This is the body of a garden hose tap. Heights are in mm up the stem axis, from its crossing with the inlet axis.

1. Inlet: male 1/2-14 NPT, plus a solder socket for 15.88 mm tube. Outlet: male 3/4-11.5 NH.
2. With the inlet level, the outlet points 30° down; the stem, square to it, leans 30° outward.
3. The stem has a 15.88 mm collar, 5/8-10 stub Acme, at 15.8 to 22.8 when shut; it rises 6. Below is a 14.2 mm cup holding a 12.7 mm rubber washer, free face at 7.0, to be squeezed 0.5. The washer's screw has an 8 mm head, which reaches down to 4.4 when shut.
4. The neck ends at 30, with a 17 × 1.2 mm washer flush in it. A 13/16-28 UN nut reaches down to 25.8 and needs 1 mm more travel.
5. A 23 mm spanner tightens the inlet.
6. It passes 20 L/min at 1 bar loss, and holds 20 bar and a 200 N pull at the outlet.
7. 200,000 a year, at low cost.

Two chambers with a wall between them call for a core, so I sand cast the body in brass CC754S and machine its three ends. All three axes lie in one plane, where the mould parts. Cast walls are 2.5 mm.

The washer's squeeze puts the seat at 7.5 mm. Its 9 mm bore clears the screw's head by 0.5 mm all round and gives about 27 L/min if bends halve the ideal flow. The seat is raised 1 mm and is 12.2 mm across, narrower than the washer; its 1.3 mm land stays flat if the core shifts.

The neck's 14.4 mm thread bore lets the stem's cup through. A turned relief below the outer thread lets the nut run on as it is tightened.

The solder cup inside the pipe thread leaves about 0.9 mm of brass at the first root. At 20 bar that is 2 × 15.95 / 1.8 = 18 MPa, which the casting carries. A 6 mm long hexagon behind the thread takes the spanner.

The model, in CadQuery:

```python
"""Body."""

from math import ceil, cos, hypot, radians, sin, tan
import cadquery as cq

LEAN = 30  # of the stem from upright, and of the spout from level
WALL = 2.5
BLEND, CHAMFER = 2, 0.4
SLOPE = tan(radians(30))  # of corner chamfers and cast shoulders
BELLY_D = 27
BELLY_AT, BELLY_END_D, ROOM_END_D = 2, 22, 16  # its middle, and its end at the hexagon outside and inside
HEX_AF, HEX_CORNER_R, HEX_LAND_D, HEX_CHAMFER = 23, 3, 22.6, 3
HEX_BACK, HEX_FACE, INLET_END = 12, 18, 38  # along the inlet
PIPE_D = 21.34
PIPE_TIP_D = 20.72
PIPE_TAPER = 1 / 16
PIPE_CHAMFER = 1.2
CUP_D, CUP_DEPTH = 15.95, 12.7  # solder cup for 1/2 inch copper tube, ASME B16.18
THROAT_D = 15
PASSAGE_D, CORE_D = 12.5, 11.5  # cored: the spout, and inlet and neck before drilling
NECK_D, NECK_SHOULDER, SHOULDER_R = 22, 23.2, 0.6
RELIEF_D, RELIEF_Z, RELIEF_W = 19.4, 24.2, 1.5  # turned band under the nut's thread, which lets the nut run on
NECK_TOP, NECK_CHAMFER, CHAMBER_TOP, CHAMBER_R = 30, 0.6, 15, 1
NUT_THREAD = 20.64
STEM_THREAD, STEM_PITCH, STEM_MINOR, ACME = 15.88, 25.4 / 10, 14.4, 29  # 5/8-10 stub Acme, ASME B1.8
ROOT_PLAY, THREAD_LEAD = 0.1, 0.8  # of that thread, and the chamfer at its mouth
SEAT_BORE, SEAT_D = 9, 12.2  # the raised seat is narrower than its washer, and its cast flank leaves a flat land if the core shifts
SEAT_Z, SEAT_RISE, SEAT_BREAK = 7.5, 1, 0.3
SPOUT_Z, SPOUT_END = 9.5, 28  # the spout's height and length
HOSE_D = 26.99
NIPPLE_LENGTH, HOSE_CHAMFER = 9, 1.4
MOUTH_D, MOUTH_DEPTH = 19.8, 8  # the flat end round the mouth seals on the hose's washer
SUPPORT_D = 17
SUPPORT_T = 1.2
PLAY = 0.2  # of clearance holes and recesses
LIFT = 6
COLLAR_H = 7
FLOOR_Z = SEAT_Z - SEAT_RISE  # top of the dividing wall
LEDGE_Z = NECK_TOP - SUPPORT_T
COLLAR_TOP = LEDGE_Z - LIFT
COLLAR_FOOT = COLLAR_TOP - COLLAR_H
PIPE_CONE = (PIPE_D - PIPE_TIP_D) / PIPE_TAPER
NIPPLE_BACK = SPOUT_END - NIPPLE_LENGTH
# planes for half sections: x is the radius, y runs along the axis
INLET = cq.Plane((0, 0, 0), (1, 0, 0), (0, sin(radians(LEAN)), -cos(radians(LEAN))))
SPOUT = cq.Plane((0, 0, SPOUT_Z), (1, 0, 0), (0, 0, 1))
STEM = cq.Plane((0, 0, 0), (1, 0, 0), (0, -1, 0))


def turned(plane, *points):
    """The half section with those corners, revolved about the plane's y axis."""
    return cq.Workplane(plane).polyline(points).close().revolve(360, (0, 0, 0), (0, 1, 0))


def turned_sketch(plane, sketch):
    return cq.Workplane(plane).placeSketch(sketch).revolve(360, (0, 0, 0), (0, 1, 0))


def joint(plane, radius):
    """A filter for the curved edges where a round branch about the plane's y axis meets the rest."""
    def lies_on_branch(edge):
        if edge.geomType() in ("LINE", "CIRCLE"):
            return False
        points = [plane.toLocalCoords(p) for p in edge.positions([0, 0.5, 1])]
        return all(abs(hypot(p.x, p.z) - radius) < 0.01 for p in points)
    return lies_on_branch


def acme_groove():
    """The radius of the stem thread's root and the groove's width there, in the neck."""
    root = STEM_THREAD / 2 + ROOT_PLAY
    depth = root - (STEM_THREAD + STEM_MINOR) / 4
    return root, STEM_PITCH / 2 - 2 * depth * tan(radians(ACME / 2))


def acme_turns(first, last):
    """Whole turns of that groove, between those two heights."""
    root, width = acme_groove()
    depth = (STEM_THREAD - STEM_MINOR) / 2 + 2 * ROOT_PLAY
    mouth, wide = root - depth, width + 2 * depth * tan(radians(ACME / 2))
    turn = (
        cq.Workplane("XZ")
        .polyline([(root, -width / 2), (mouth, -wide / 2), (mouth, wide / 2), (root, width / 2)])
        .close()
        .sweep(cq.Wire.makeHelix(STEM_PITCH, STEM_PITCH, root), isFrenet=True)
    )
    return [turn.translate((0, 0, first + n * STEM_PITCH)) for n in range(ceil((last - first) / STEM_PITCH))]


def belly(ball_d, end_d):
    """A ball that narrows toward the inlet."""
    r = ball_d / 2
    return (
        cq.Workplane(INLET)
        .moveTo(0, BELLY_AT - r)
        .threePointArc((r * sin(radians(45)), BELLY_AT - r * cos(radians(45))), (r, BELLY_AT))
        .tangentArcPoint((end_d / 2, HEX_BACK), relative=False)
        .lineTo(0, HEX_BACK + end_d / 2)
        .close()
        .revolve(360, (0, 0, 0), (0, 1, 0))
    )


def hexagon(face):
    """The spanner hexagon up to that face, its corners chamfered at both ends."""
    flat, land, drop = HEX_AF / 2, HEX_LAND_D / 2, HEX_CHAMFER * SLOPE
    return (
        cq.Workplane(cq.Plane(INLET.origin, INLET.zDir, INLET.yDir))
        .workplane(offset=HEX_BACK - drop)
        .polygon(6, HEX_AF / cos(radians(30)))
        .extrude(INLET_END - HEX_BACK)
        .edges(cq.selectors.ParallelDirSelector(INLET.yDir))
        .fillet(HEX_CORNER_R)
        .intersect(turned(INLET, (0, HEX_BACK - drop), (flat - HEX_CHAMFER, HEX_BACK - drop), (flat + HEX_CHAMFER, HEX_BACK + drop),
                          (land + HEX_CHAMFER, face - drop), (land, face), (0, face)))
    )


def body_shell():
    """The cast outside between the three turned ends: belly, neck and spout, blended."""
    tube = PASSAGE_D / 2 + WALL
    flare = NIPPLE_BACK - (HOSE_D / 2 - tube) * SLOPE
    shell = belly(BELLY_D, BELLY_END_D).union(cq.Workplane("XY").circle(NECK_D / 2).extrude(NECK_SHOULDER))
    shell = shell.edges().filter(joint(STEM, NECK_D / 2)).fillet(BLEND)
    shell = shell.edges(">Z").fillet(SHOULDER_R)
    spout = (
        cq.Sketch()
        .polygon([(0, 0), (tube, 0), (tube, flare), (HOSE_D / 2, NIPPLE_BACK), (0, NIPPLE_BACK), (0, 0)])
        .vertices(">>Y[1]")
        .fillet(BLEND)
    )
    shell = shell.union(turned_sketch(SPOUT, spout))
    return shell.edges().filter(joint(SPOUT, tube)).fillet(BLEND)


def waterway():
    """The cored rooms over and under the dividing wall, and their passages to the three ends."""
    bore, core, room, mouth = PASSAGE_D / 2, CORE_D / 2, NECK_D / 2 - WALL, SPOUT_END - MOUTH_DEPTH
    spout = (
        cq.Sketch()
        .polygon([(0, 0), (bore, 0), (bore, mouth - (MOUTH_D / 2 - bore) * SLOPE), (MOUTH_D / 2, mouth),
                  (MOUTH_D / 2, SPOUT_END), (0, SPOUT_END), (0, 0)])
        .vertices(">>Y[1] or >>Y[2]")
        .fillet(BLEND)
    )
    wall = (  # the dividing wall falls away toward the spout
        cq.Workplane("YZ")
        .polyline([(0, 0), (room + FLOOR_Z, 0), (room, FLOOR_Z), (0, FLOOR_Z)])
        .close()
        .extrude(bore + WALL, both=True)
    )
    chamber = (
        cq.Sketch()
        .polygon([(0, FLOOR_Z), (room, FLOOR_Z), (room, CHAMBER_TOP), (core, CHAMBER_TOP + room - core),
                  (core, NECK_TOP), (0, NECK_TOP), (0, FLOOR_Z)])
        .vertices(">X")
        .fillet(CHAMBER_R)
    )
    # raised seat
    seat = turned(STEM, (0, FLOOR_Z), (SEAT_D / 2 + SEAT_RISE * SLOPE, FLOOR_Z), (SEAT_D / 2, SEAT_Z), (0, SEAT_Z))
    upper = turned_sketch(SPOUT, spout).cut(wall).union(turned_sketch(STEM, chamber)).cut(seat)

    above = cq.Workplane("XY", origin=(0, 0, FLOOR_Z - WALL)).box(60, 60, 30, centered=(True, True, False))
    lower = (
        belly(BELLY_D - 2 * WALL, ROOM_END_D)
        .cut(above)
        .faces(">Z")
        .edges()
        .fillet(BLEND)
        .union(turned(INLET, (0, HEX_BACK), (core, HEX_BACK), (core, INLET_END), (0, INLET_END)))
    )
    return upper.union(lower)


pipe, tip, cup, hose, neck = PIPE_D / 2, PIPE_TIP_D / 2, CUP_D / 2, HOSE_D / 2, NUT_THREAD / 2
minor, ledge = STEM_MINOR / 2, (SUPPORT_D + PLAY) / 2
body = body_shell().union(hexagon(HEX_FACE))
# threaded ends: pipe spigot, hose nipple, neck
body = body.union(turned(INLET, (0, HEX_FACE), (pipe, HEX_FACE), (pipe, INLET_END - PIPE_CONE),
                         (tip + PIPE_CHAMFER * PIPE_TAPER / 2, INLET_END - PIPE_CHAMFER), (tip - PIPE_CHAMFER, INLET_END), (0, INLET_END)))
body = body.union(turned(SPOUT, (0, NIPPLE_BACK), (hose, NIPPLE_BACK), (hose, SPOUT_END - HOSE_CHAMFER),
                         (hose - HOSE_CHAMFER, SPOUT_END), (0, SPOUT_END)))
body = body.union(turned(STEM, (0, CHAMBER_TOP), (neck, CHAMBER_TOP), (neck, RELIEF_Z), (RELIEF_D / 2, RELIEF_Z),
                         (RELIEF_D / 2, RELIEF_Z + RELIEF_W), (neck, RELIEF_Z + RELIEF_W + (NUT_THREAD - RELIEF_D) / 2 * SLOPE),
                         (neck, NECK_TOP - NECK_CHAMFER * SLOPE), (neck - NECK_CHAMFER, NECK_TOP), (0, NECK_TOP)))
body = body.cut(waterway())
# throat and solder cup
body = body.cut(turned(INLET, (0, HEX_BACK), (THROAT_D / 2, HEX_BACK), (THROAT_D / 2, INLET_END - CUP_DEPTH), (cup, INLET_END - CUP_DEPTH),
                       (cup, INLET_END - CHAMFER), (cup + CHAMFER, INLET_END), (0, INLET_END)))
# seat bore, stem thread and the support washer's ledge
body = body.cut(turned(STEM, (0, 0), (SEAT_BORE / 2, 0), (SEAT_BORE / 2, SEAT_Z - SEAT_BREAK),
                       (SEAT_BORE / 2 + SEAT_BREAK, SEAT_Z), (0, SEAT_Z)))
body = body.cut(turned(STEM, (0, CHAMBER_TOP), (minor, CHAMBER_TOP), (minor, LEDGE_Z - THREAD_LEAD * SLOPE), (minor + THREAD_LEAD, LEDGE_Z),
                       (ledge, LEDGE_Z), (ledge, NECK_TOP), (0, NECK_TOP)))
for groove in acme_turns(COLLAR_FOOT - 1.5 * STEM_PITCH, LEDGE_Z):
    body = body.cut(groove)

result = body
```
